The snap mechanism of a 600 V switch sits in a two-part case, and this inner half, 3,000 a year, stands next to the live poles. Positions are (forward, up) from the shaft's axis and depths from the seam: it carries the shaft's 9.9 mm pilot to depth 8.8, a rotor's 10 mm pilot from the far side, a 5 mm pilot at (14, 38) and a 13 mm trunnion at (24, -100) with 330 N, its share of a 540 N spring; an 8 mm pin passes through on a 22 mm radius, from -160.5 to -34.5 degrees. Outside, at depths 13.2 to 17.2, a cam of 30 mm radius must stop with its edges at 130 and 347.5 degrees, pressed by 7.2 N m (415 N x 17.3 mm), while the cover has its floor 9.5 mm before the seam, catching edges along the front at heights 18, -55 and -121, 2.9 mm before the seam and 44.15 mm forward, and 4.8 mm tapping screws at (-21, 45) and (-21, -55). Outside, an 8 mm interlock rod slides up and down 18.7 mm behind the axis at depth 19 and needs a guide at about height -58; the line base, which carries the live poles, has its side wall at depth 24.3, and the mounting pan's face lies 32.5 mm behind the axis. Inside, a pawl turns on the cover's post at (34, -22), with its near face 4.2 mm before the seam, and must not slide off; the door's 9 mm wide finger comes in through the front at height -41 to lift it, and reaches 2 mm past the seam.

Bearings, stops and closure all belong to this half, and live poles stand beside it. Injection-moulded nylon with 30% glass, flame-retardant, insulates, takes knocks and still bends enough for snaps. The walls are 2 mm.

- **Shaft bearing:** one bore, 10.8 mm long, takes the shaft from one side and the rotor from the other, so both share an axis.
- **Trunnion:** 330 N on 13 x 2 mm is 13 MPa.
- **Pin slot:** 9 mm wide, 0.5 mm clear on each side of the pin.
- **Stops:** 7.2 N m at a mean radius of 22.5 mm is 320 N. Each stop meets the cam over about 11 x 3.8 mm, which makes 7.7 MPa before impact. They are cored to keep the walls even.
- **Snaps:** slots beside each 8 mm tab lengthen it to 13 mm. Bending it 0.65 mm strains it by about 1.2%.
- **Screw bosses:** they reach the cover's floor, so the screws clamp solid plastic and do not bow the case.

The model, in FreeCAD:

```python
"""Mechanism housing."""

import math
import FreeCAD as App
import Part
from FreeCAD import Vector

WIDTH = 224
SHEET = 1.5
PAN_T = 3
DIMPLE = 2
PAN = SHEET + DIMPLE + PAN_T  # the pan's face, measured like AXIS_DEPTH forward from the back of the switch's box
AXIS_DEPTH = 39
ROTOR_TURN = 60
PILOT_D = 10
SEAM_X, CASE_X, CASE_WALL = 211, 198, 2
CASE_FRONT, CASE_BACK, CASE_TOP, CASE_BOTTOM = 44, PAN - AXIS_DEPTH, 65, -147
CASE_OUTLINE = [(CASE_FRONT, CASE_TOP), (CASE_BACK, CASE_TOP), (CASE_BACK, -72), (-3, CASE_BOTTOM), (CASE_FRONT, CASE_BOTTOM)]
CASE_H, COVER_H = SEAM_X - CASE_X, WIDTH - SHEET - SEAM_X
SNAPS, SNAP_W, BARB_AT = (18, -55, -121), 8, 3
PIVOT = Vector(24, -100, 0)
PIVOT_D = 13
ROD_D = 8
CASE_SCREWS = [(-21, 45), (-21, -55)]
SHAFT_PILOT = PILOT_D - 0.1
COLLAR_T = 2.1
CAM_X = WIDTH - SHEET - CASE_WALL - COLLAR_T - 0.2
CAM_T = 3
SPRING_CAM_X = CAM_X - CAM_T - 0.2
SPRING_CAM_T = 6
CRANK = 22
PIN_D = 8
TOGGLE_TURN, DEAD_CENTRE = 126, 84  # degrees that the pin travels: in all, and to where the spring points straight at the axis
PIN_OFF = math.degrees(math.atan2(PIVOT.y, PIVOT.x)) - DEAD_CENTRE
HOOK_AT = Vector(14, 38, 0)
OVERRIDE_PILOT = 5
PAWL_AT = Vector(34, -22, 0)
PAWL_PAD = Vector(43, -41, 0)
ROD_CRANK = 20
ROD_OFF = 180 - ROTOR_TURN / 2
CAM_EDGES = (ROD_OFF - 20, PIN_OFF + 360 + TOGGLE_TURN - ROTOR_TURN + 22)


def polar(r, angle):
    return Vector(r * math.cos(math.radians(angle)), r * math.sin(math.radians(angle)), 0)


ROD_AT = polar(ROD_CRANK, ROD_OFF)
ROD_U = (ROD_AT.x - ROD_CRANK) / 2


def outline(points, z, r=0, inset=0):
    """A convex polygon with rounded corners, run counterclockwise and drawn in by the inset."""
    points = [Vector(x, y, 0) for x, y in points]
    if sum(a.cross(b).z for a, b in zip(points, points[1:] + points[:1])) < 0:
        points.reverse()
    sides = [(b - a).normalize() for a, b in zip(points, points[1:] + points[:1])]
    up = Vector(0, 0, z)
    corners, arcs = [], []
    for i, point in enumerate(points):
        s, t = sides[i - 1], sides[i]
        inward = (t - s) * (1 / s.cross(t).z)
        if r:
            centre, radius = point + inward * r + up, r - inset
            arcs.append((
                centre + Vector(s.y, -s.x, 0) * radius,
                centre + (s - t).normalize() * radius,
                centre + Vector(t.y, -t.x, 0) * radius,
            ))
        else:
            corners.append(point + inward * inset + up)
    if not r:
        return Part.makePolygon(corners + corners[:1])
    edges = []
    for arc, following in zip(arcs, arcs[1:] + arcs[:1]):
        edges.append(Part.Arc(*arc).toShape())
        edges.append(Part.LineSegment(arc[2], following[0]).toShape())
    return Part.Wire(edges)


def rect(x0, x1, y0, y1):
    return [(x0, y0), (x1, y0), (x1, y1), (x0, y1)]


def pad(points, z0, z1, draft, r=0, inset=0):
    """Extrudes an outline from z0 to z1, narrowing by the draft."""
    end_inset = inset + abs(z1 - z0) * math.tan(math.radians(draft))
    return Part.makeLoft([outline(points, z0, r, inset), outline(points, z1, r, end_inset)], True, True)


def disc(at, d, z0, z1, draft):
    """A round pad or core, d across at z0, narrowing by the draft."""
    height = abs(z1 - z0)
    end_r = d / 2 - height * math.tan(math.radians(draft))
    return Part.makeCone(d / 2, end_r, height, Vector(at[0], at[1], z0), Vector(0, 0, 1 if z1 > z0 else -1))


def upright(points, y, thickness):
    """A plate drawn in x and z, centred on y."""
    corners = [Vector(x, y - thickness / 2, z) for x, z in points]
    return Part.Face(Part.makePolygon(corners + corners[:1])).extrude(Vector(0, thickness, 0))


floor, lever, front = CASE_H - CASE_WALL, SEAM_X - CAM_X + CAM_T + 0.2, CASE_FRONT

# z = 0 is the seam
case = pad(CASE_OUTLINE, 0, CASE_H, 1, 3)
case = case.cut(pad(CASE_OUTLINE, 0, floor, 1, 3, CASE_WALL))
case = case.cut(Part.makeBox(5, 13, 3, Vector(front - 4, PAWL_PAD.y - 6.5, 0)))
for v in SNAPS:
    for side in (-1, 1):
        case = case.cut(pad(rect(front - 4, front + 1, v + side * SNAP_W / 2, v + side * (SNAP_W / 2 + 1.6)), 0, floor - 1, 1))
    tab = [(front - CASE_WALL, 0), (front, 0), (front, -BARB_AT), (front + 0.8, -BARB_AT), (front + 0.8, -BARB_AT - 0.6), (front - 0.6, -7), (front - 1.7, -7)]
    case = case.fuse(upright(tab, v, SNAP_W))

# ledge and gussets that meet the line base, a fork that guides the rod, and a foot on the pan
fork, back, ledge = ROD_D / 2 + 0.1, CASE_BACK + 0.3, CASE_H + 10.8
for u0, u1, v in (-10, 42, 62), (14, 42, 25), (-9, 34, -52), (ROD_U + fork, 22, -58.2):
    gusset = pad(rect(u0, u1, v - 1, v + 1), CASE_H, ledge, 1)
    gusset = gusset.cut(upright([(u1, CASE_H + 0.5), (u1, ledge), (u1 - 16, ledge)], v, 2))
    case = case.fuse(gusset)
for u0, u1, v0, v1 in (17, 19, 25, 62), (15, 17, -52.5, -32), (back, ROD_U - fork, -59.5, -57), (back, back + 2.5, -70, -58):
    case = case.fuse(pad(rect(u0, u1, v0, v1), CASE_H, ledge, 1))
case = case.fuse(pad(rect(17, 19, 2, 25), CASE_H, CASE_H + 4, 1))

# the rotor's two stops, ribbed bearings, screw bosses and the rib that keeps the pawl on its post
for angle, side in (CAM_EDGES[0], -1), (CAM_EDGES[1] + ROTOR_TURN, 1):
    stop = pad(rect(16, 29, 0, side * 7), CASE_H, CASE_H + 4, 0.5, 1)
    pocket = pad(rect(18.4, 26.6, side * 2.4, side * 4.6), CASE_H + 4, CASE_H, 0.5, 0.8)
    case = case.fuse(stop.rotated(Vector(0, 0, 0), Vector(0, 0, 1), angle))
    case = case.cut(pocket.rotated(Vector(0, 0, 0), Vector(0, 0, 1), angle))
for u, v in (HOOK_AT.x, HOOK_AT.y), CASE_SCREWS[0]:
    case = case.fuse(pad([(-0.9, 0), (0.9, 0), (u + 0.9, v), (u - 0.9, v)], floor, floor - 6, 0.5))
for at, d, top in ((0, 0), SHAFT_PILOT, SEAM_X - SPRING_CAM_X + SPRING_CAM_T + 0.2), (HOOK_AT, OVERRIDE_PILOT, lever):
    case = case.fuse(disc(at, d + 5, floor, top, 1))
    case = case.cut(disc(at, d + 0.6, top, CASE_H, 0.6))
for at in CASE_SCREWS:
    case = case.fuse(disc(at, 10, floor, CASE_WALL - COVER_H, 0.5))
    case = case.cut(disc(at, 4.1, CASE_WALL - COVER_H, floor, 0.6))
case = case.fuse(pad(rect(PAWL_AT.x - 1, front - 2.3, PAWL_AT.y - 1, PAWL_AT.y + 1), floor, lever, 0.5))
case = case.fuse(pad(rect(PAWL_AT.x, front - 1, PAWL_AT.y - 1, PAWL_AT.y + 1), floor, 0, 0.5))
case = case.cut(Part.makeCylinder((PIVOT_D + 0.3) / 2, CASE_WALL, PIVOT + Vector(0, 0, floor)))

start, end, half = PIN_OFF - 3, PIN_OFF + TOGGLE_TURN + 1, (PIN_D + 1) / 2
middle, inner, outer = (start + end) / 2, CRANK - half, CRANK + half
slot = Part.Wire([
    Part.Arc(polar(outer, start), polar(outer, middle), polar(outer, end)).toShape(),
    Part.Arc(polar(outer, end), polar(CRANK, end) + polar(half, end + 90), polar(inner, end)).toShape(),
    Part.Arc(polar(inner, end), polar(inner, middle), polar(inner, start)).toShape(),
    Part.Arc(polar(inner, start), polar(CRANK, start) + polar(half, start - 90), polar(outer, start)).toShape(),
])
slot.translate(Vector(0, 0, floor))
case = case.cut(Part.Face(slot).extrude(Vector(0, 0, CASE_WALL)))

result = case.removeSplitter()
Part.show(result)
```
